The roof of a vacuum oven's chamber, at up to 200 °C, needs an insulating cover that lies loose on four steel hoops at 108 mm pitch and comes off upward for service. Above the hoops there is 40 mm to the cabinet's roof, 448 mm between its sides and 484 mm from the front surround to the rear insulation. A vertical gauge pipe, 14 mm in diameter, rises on the centreline 48 mm behind the cabinet's face, which is 28 mm behind the surround. Heater sheaths just below the hoops' tops can peak at 550 °C; heat loss should stay below 100 W with the cabinet roof at 50 °C, and the yearly need is 400.

Ceramic fibre board suits a cover that spans between hoops without a tray under it, and it tolerates the 550 °C sheaths close below. Sawing gives the outline and one drilled hole finishes it.

At 35 mm thick it uses most of the 40 mm and still clears the cabinet roof by 5 mm. The loss is 0.442 x 0.481 x 0.08 x 150 / 0.035 = 73 W.

The slab is 442 mm wide, 3 mm short of the cabinet on each side, and 481 mm long, again with 3 mm of play, so it drops in without scraping.

The pipe passes through a 16 mm hole, 28 mm from the front edge. That leaves 1 mm all round: enough to lower the slab over the pipe once the gauge and its fittings are off, and little enough to keep hot air from rising past it.

The part in CadQuery (millimetres):

```python
"""Top slab."""

import cadquery as cq

PIPE_HOLE = 16
WIDTH = 450
DEPTH = 540
SKIN = 1
INSIDE = WIDTH - 2 * SKIN
RECESS_DEPTH = 18
SURROUND_T = 2
SLAB_Y = RECESS_DEPTH + SURROUND_T
SLAB = 35
SLAB_PLAY = 3
SLAB_L, SLAB_W = DEPTH - SKIN - SLAB - SLAB_PLAY - SLAB_Y, INSIDE - 2 * SLAB_PLAY
RISER_Y = 48
TOP_PASSES = [(0, RISER_Y - SLAB_Y)]
w = SLAB_W
length = SLAB_L
holes = TOP_PASSES

result = (
    cq.Workplane("XY")
    .box(w, length, SLAB, centered=(True, False, False))
    .cut(cq.Workplane("XY").pushPoints(holes).circle(PIPE_HOLE / 2).extrude(SLAB))
)
```
